This post carries the whole weight of an underwater vehicle from its lift pin down to the deck. Heights are from the deck's top face, where the post stands over a 120 mm wide cross beam.

A top plate surrounds it from 1,015 to 1,027 mm and will be cut to suit. From 1,045 mm upward two 20 mm cheek plates lie flat on its port and starboard sides. A tether socket 79.4 mm wide swings fore and aft between them, on a pin at 1,245 or 1,320 mm, and sweeps 60 mm below the pin. The pin can sit up to 60 mm ahead of the post's axis or 90 mm aft of it.

Lifting out pulls 30.5 kN upward. Foam leaves 110 mm to each side of the axis and 70 mm aft. All joints are welded, and the sea gets in everywhere. We build four a year.

A standard box section, sawn square and drilled once, is enough. The cheeks lie on its sides, so its width sets their gap: 80 mm gives the 79.4 mm socket 0.3 mm on each side. Stock section can come more than 0.6 mm narrow, which would pinch the socket, so measure each length before sawing and use one that is at least 79.8 mm across. The longer side, 120 mm, runs fore and aft, because the offset pin and the leaning tether bend the post that way.

With 8 mm walls the section has about 2,860 mm². Straight pull gives 30,500 / 2,860 = 11 MPa, and the 90 mm offset adds 30,500 × 90 / 87,400 = 31 MPa. If the tether leans 10° forward under the full pull, it adds 30,500 × sin 10° × 293 / 87,400 = 18 MPa where the top plate holds the post, 293 mm below the upper pin. The total is then 60 MPa. That is low enough for 6061-T6 that welding has softened, which yields at about 105 MPa.

It is 1,155 mm long. That overlaps the cheeks by 110 mm for their welds, and ends 30 mm below the socket's sweep. The top stays open, so air leaves there, and a 22 mm hole 40 mm above the deck lets water in and out.

The part in CadQuery (millimetres):

```python
"""Lift column, drawn lying down: x runs up from the deck's top face, y forward and z to port."""

import cadquery as cq

RUNNER_THICK = 35
SILL = (150, 150, 8)
DECK_Z = RUNNER_THICK + SILL[1]
FLOOD_D = 22
COLUMN_SECTION = (120, 80, 8)
COLUMN_TOP = 1340


def box_tube(section, length):
    width, height, wall = section
    outer = cq.Workplane("YZ").rect(width, height).extrude(length).edges("|X").fillet(wall + 2)
    bore = (
        cq.Workplane("YZ")
        .rect(width - 2 * wall, height - 2 * wall)
        .extrude(length)
        .edges("|X")
        .fillet(2)
    )
    return outer.cut(bore)


def make_lift_column():
    _, height, wall = COLUMN_SECTION
    flood_hole = cq.Workplane("XY", origin=(40, 0, height / 2)).circle(FLOOD_D / 2).extrude(-wall)
    return box_tube(COLUMN_SECTION, COLUMN_TOP - DECK_Z).cut(flood_hole)


result = make_lift_column()
```
